At the end of each drone arm a motor stands above its speed controller. This part joins the two and encloses the controller.

Datum: rotor axis, on the lid that carries the controller; x outward along the arm.
- Lid: 60 mm wide, from x = -80 to 46. M3 screws come up at x = -75, -16 and 32, y = ±26.5.
- Controller: potted, 112 x 44 mm, centred at x = -18. Its sockets, at x = -40, rise 12.5 mm. Two capacitors, 12.5 mm thick, rise 26 mm at x = -66.5, y = ±7.5, under a separate cover with M2.5 screws at (-63, ±23.5).
- Motor: 36 mm spigot, four M4 on a 46 mm circle at 45°. Its plug comes down at x = -40 through a 24 x 9 mm grommet.
- 240 N of lift, 9 N m of torque.
- Spray and dust; 960 a year.

I mill the case from 6061-T6 rather than pay for a die-casting tool at 960 a year. It is an upturned tray, so one set-up hollows it from below and a second faces and drills the motor's side.

It stands 18.5 mm high with a 3.5 mm top, which leaves 15 mm inside: 2.5 mm over the sockets. The capacitors are taller, and raising everything for them would add metal, so they pass through a 15 x 32 mm window into their cover.

The walls are 2.5 mm. They thicken only round the six lid screws, whose threads run 9 mm deep. Between these bosses 46.2 mm stay free for the 44 mm controller. Lift puts only about 60 N on the worst-loaded screw.

The top has a 36 mm bore for the motor's spigot, four 4.5 mm holes for screws from inside, and the slot for the plug. The orange finish is anodised.

The model, in FreeCAD:

```python
"""Pod case. Here z = 0 is the axis of the arm, 24.5 mm below the lid's face."""

import math
import FreeCAD as App
import Part
from FreeCAD import Vector

UP = Vector(0, 0, 1)
DOWN = Vector(0, 0, -1)
SIDES = (-1, 1)
PITCH = {2.5: 0.45, 3: 0.5, 4: 0.7, 5: 0.8, 6: 1, 6.35: 0.706, 8: 1.25, 12: 1.75}  # 6.35 is the 1/4-36 of an SMA plug
CLEAR = {2.5: 2.9, 3: 3.4, 4: 4.5, 5: 5.5, 6: 6.6}


def both(spots):
    """The spots and their twins across the centre plane."""
    return [(x, side * y) for side in SIDES for x, y in spots]


def at_height(spots, z):
    return [Vector(x, y, z) for x, y in spots]


def polar(radius, degrees):
    return radius * math.cos(math.radians(degrees)), radius * math.sin(math.radians(degrees))


def bolt_circle(diameter, count, first=0):
    return [polar(diameter / 2, first + 360 * k / count) for k in range(count)]


def whole(half):
    """A symmetric outline from its corners on the +y side."""
    return [*half, *[(x, -y, r) for x, y, r in reversed(half)]]


COLLAR_L = 92
CASE_Z = 24.5
MOTOR_Z = 43
CASE_W = 60
CASE_WALL = 2.5
CASE_TOP = 3.5
CASE_X = (-80, COLLAR_L / 2)
CASE = whole([(CASE_X[0], CASE_W / 2, 4), (CASE_X[1] - 9, CASE_W / 2, 4), (CASE_X[1], CASE_W / 2 - 9, 4)])
LID_SCREWS, LID_BOSS_R, POCKET_R = both([(x, 26.5) for x in (-75, -16, 32)]), 3.4, 3.2
MOTOR_SCREWS, MOTOR_PILOT, PHASE_X, PHASE_SLOT = bolt_circle(46, 4, 45), 36, -40, (24, 9, 3)
CAP_X = -66.5
CAP_WINDOW = (15, 32, 4)
DOME_SCREWS = both([(-63, 23.5)])
# Holes: spots, outward direction, diameter, depth, blind thread
CASE_TOP_HOLES = [
    (at_height(MOTOR_SCREWS, MOTOR_Z), UP, CLEAR[4], CASE_TOP, False),
    (at_height(DOME_SCREWS, MOTOR_Z), UP, 2.5, CASE_TOP, False),
]
CASE_LID_THREADS = (at_height(LID_SCREWS, CASE_Z), DOWN, 3, 9, True)


def outline(corners, z=0):
    """A closed face through corners (x, y, radius)."""
    points = [Vector(x, y, z) for x, y, r in corners]
    arcs = []
    for i, corner in enumerate(points):
        radius = corners[i][2]
        back = (points[i - 1] - corner).normalize()
        ahead = (points[(i + 1) % len(points)] - corner).normalize()
        half = back.getAngle(ahead) / 2
        reach = radius / math.tan(half)
        middle = (back + ahead).normalize() * (radius / math.sin(half) - radius)
        arcs.append((corner + back * reach, corner + middle, corner + ahead * reach))
    edges = []
    for i, arc in enumerate(arcs):
        edges.append(Part.Arc(*arc).toShape())
        edges.append(Part.LineSegment(arc[2], arcs[(i + 1) % len(arcs)][0]).toShape())
    return Part.Face(Part.Wire(edges))


def rounded(size, at=(0, 0), z=0):
    length, width, radius = size
    x, y = at
    return outline([(x + i * length / 2, y + j * width / 2, radius) for i, j in ((-1, -1), (1, -1), (1, 1), (-1, 1))], z)


def core_depth(d, depth):
    """How deep the tap drill goes."""
    return depth + 3 * PITCH[d]


def core_size(d):
    return round(d - PITCH[d] + 0.001, 2 if d <= 3 else 1)


def drill(shape, *sets):
    for spots, out, d, depth, blind in sets:
        for spot in spots:
            shape = shape.cut(Part.makeCylinder(d / 2, depth, spot, out * -1))
            if blind:
                shape = shape.cut(Part.makeCylinder(core_size(d) / 2, core_depth(d, depth), spot, out * -1))
    return shape


def case_pocket():
    """The controller's room, with a boss round each lid screw."""
    side, boss, r = CASE_W / 2 - CASE_WALL, LID_SCREWS[-1][1] - LID_BOSS_R, POCKET_R
    first, middle, last = sorted({x for x, y in LID_SCREWS})

    def bay(a, b):
        return [(a + LID_BOSS_R, boss, 1), (a + LID_BOSS_R + 4.4, side, r), (b - LID_BOSS_R - 4.4, side, r), (b - LID_BOSS_R, boss, 1)]

    return outline(whole([(CASE_X[0] + CASE_WALL, boss, r), *bay(first, middle), *bay(middle, last), (CASE_X[1] - 6, boss, r), (CASE_X[1] - CASE_WALL, boss - 3.5, r)]), CASE_Z)


def phase_slot():
    length, width, radius = PHASE_SLOT
    return rounded((width, length, radius), (PHASE_X, 0))


case = outline(CASE, CASE_Z).extrude(UP * (MOTOR_Z - CASE_Z))
case = case.cut(case_pocket().extrude(UP * (MOTOR_Z - CASE_TOP - CASE_Z)))
case = case.cut(Part.makeCylinder(MOTOR_PILOT / 2, MOTOR_Z, Vector(0, 0, CASE_Z)))
case = case.cut(phase_slot().extrude(UP * MOTOR_Z))
case = case.cut(rounded(CAP_WINDOW, (CAP_X, 0)).extrude(UP * MOTOR_Z))
case = drill(case, *CASE_TOP_HOLES, CASE_LID_THREADS)

result = case
Part.show(result)
```
